- Body of a driven sponge roller on a pool cleaner.
- Datum: the core's outer end, next to its drive pulley; distances run inward along the axis.
- Bush: 16 mm across, 14 mm long, pressed in at 0, its flange outside.
- Pulley: three sockets 6.85 mm across on a 17 mm radius, their floors 4 mm outside the datum, with holes for 2.9 mm screws.
- Sponge sleeve: 60 mm bore, stretched on from 3.5 to 159.5 mm; it needs an even seat and a stop at the pulley end.
- End plug: a 57.5 mm spigot, cemented 12 mm deep into the far end; three 7 mm holes on an 18 mm radius lead through the plug to the inside.
- Foam float: 56 mm across with a 28 mm bore, from 18.5 to 146.5 mm, lightly pressed in.
- Loads: 6 N m from the pulley, 445 N at the bush.
- The inside must flood and drain.
- 16,000 a year.

A tube with one web near the pulley end answers all of this. Its outside is 64 mm, which stretches the 60 mm sponge enough to grip, and a 72 mm flange stops the sponge. That seat has to be parallel, which an ordinary drafted mould can't give. So the mould splits lengthwise, and a core draws out of each end.

The bore tapers gently from 57.6 mm at the plug to 55 mm at the web, and so squeezes the foam as it goes home. The wall is 3.2 mm at the plug.

The web carries a 23 mm hub for the bush and three 6.6 mm bosses that enter the pulley's sockets. The bosses take the torque, so the screws only clamp: 6 N m on three at 17 mm is 118 N each, about 4 MPa in shear. Ribs tie the bosses to hub and wall. Three 9 mm holes between them are there to let water in and out, but the float's end lies against the web and leaves only about 1 mm² of each open. The water's way is thus through the plug's three 7 mm holes, 115 mm² in all, and along the float's bore; flooding and draining by that one end are to be tested. If they are too slow, widening the float's bore to 48 mm over the last 3 mm at the web frees the 9 mm holes, which reach out to 45 mm across; the rim that is left still stops the float at the web.

PVC suits the wet duty and cements well to the plug.

The part in CadQuery (millimetres):

```python
"""Roller core. Z runs outward along the axis; the brief's datum, the core's outer end, is at z = 174.5."""

import math
import cadquery as cq

DRAFT = 1.0
PIN_DRAFT = 0.6
ROOT_BLEND = 0.8  # at the root of the plug's spigot; here it sizes the chamfer at the bore's mouth
TAPPING = {2.9: (2.4, 3.3, 5.5, 2.4), 3.5: (2.9, 4.0, 6.6, 2.9), 4.2: (3.5, 4.7, 8.0, 3.5)}
SPONGE_FROM = 15
SPONGE_TO = 171
CORE_R, CORE_FLANGE_R, CORE_END, CORE_WEB, CORE_WALL = 32, 36, 174.5, 156, 3.2
HUB_R = 11.5
KEY_R = 17
FLOOD_R = 18
KEYS = 3
BUSH_D = 16
PULLEY_FROM = 175.5


def tan(angle):
    return math.tan(math.radians(angle))


def polar(r, angle):
    return (r * math.cos(math.radians(angle)), r * math.sin(math.radians(angle)))


def turned(*points):
    """The outline (r, z) revolved about z."""
    return cq.Workplane("XZ").polyline(points).close().revolve(360, (0, 0, 0), (0, 1, 0))


def peg(d, z0, z1, draft=PIN_DRAFT):
    """A boss or core pin, d across at z0, that grows by its draft toward z1."""
    return turned((0, z0), (d / 2, z0), (d / 2 + abs(z1 - z0) * tan(draft), z1), (0, z1))


def rod(d, z0, z1):
    return peg(d, z0, z1, 0)


def pad(length, width, z0, z1, draft=DRAFT):
    """A rib of that size at its top z0, that grows by its draft down to z1."""
    more = (z0 - z1) * tan(draft)
    return (
        cq.Workplane("XY", origin=(0, 0, z1))
        .rect(length + 2 * more, width + 2 * more)
        .extrude(z0 - z1, taper=draft)
    )


def pilot(d, mouth, floor):
    """The cored hole of a thread-forming screw."""
    return peg(TAPPING[d][0], mouth, floor, -PIN_DRAFT)


def bush_seat(mouth, end):
    """It has the bush's own taper."""
    return peg(BUSH_D, mouth, end, -PIN_DRAFT)


KEY_PLACES = [polar(KEY_R, 360 * k / KEYS) for k in range(KEYS)]
FLOOD_HOLES = [polar(FLOOD_R, 360 * (k + 0.5) / KEYS) for k in range(KEYS)]
KEY_X = PULLEY_FROM + 3

bore = CORE_R - CORE_WALL
core = (
    turned((0, SPONGE_FROM), (CORE_R, SPONGE_FROM), (CORE_R, SPONGE_TO), (CORE_FLANGE_R, SPONGE_TO + 0.1), (CORE_FLANGE_R, CORE_END), (0, CORE_END))
    .cut(peg(2 * bore, SPONGE_FROM, CORE_WEB, -0.52))
    .faces("<Z")
    .edges(cq.selectors.RadiusNthSelector(0))
    .chamfer(ROOT_BLEND)  # clears the blend at the plug's spigot
    .cut(peg(2 * bore - 1, CORE_END, CORE_WEB + 3, -DRAFT))
    .union(peg(2 * HUB_R, CORE_END, CORE_WEB + 3))
)

# ribs that stay the bosses
rib = pad(bore - HUB_R + 1.5, 2.4, CORE_END - 0.5, CORE_WEB + 3, draft=PIN_DRAFT).translate(((HUB_R + bore) / 2, 0, 0))
for k in range(KEYS):
    core = core.union(rib.rotate((0, 0, 0), (0, 0, 1), 360 * k / KEYS))
core = core.cut(bush_seat(CORE_END, CORE_WEB))

# bosses that key the pulley
for x, y in KEY_PLACES:
    core = core.union(peg(6.6, KEY_X, CORE_WEB + 3).translate((x, y, 0)))
    core = core.cut(pilot(2.9, KEY_X, CORE_WEB + 3).translate((x, y, 0)))

for x, y in FLOOD_HOLES:
    core = core.cut(rod(9, CORE_WEB, CORE_WEB + 3).translate((x, y, 0)))

result = core
```
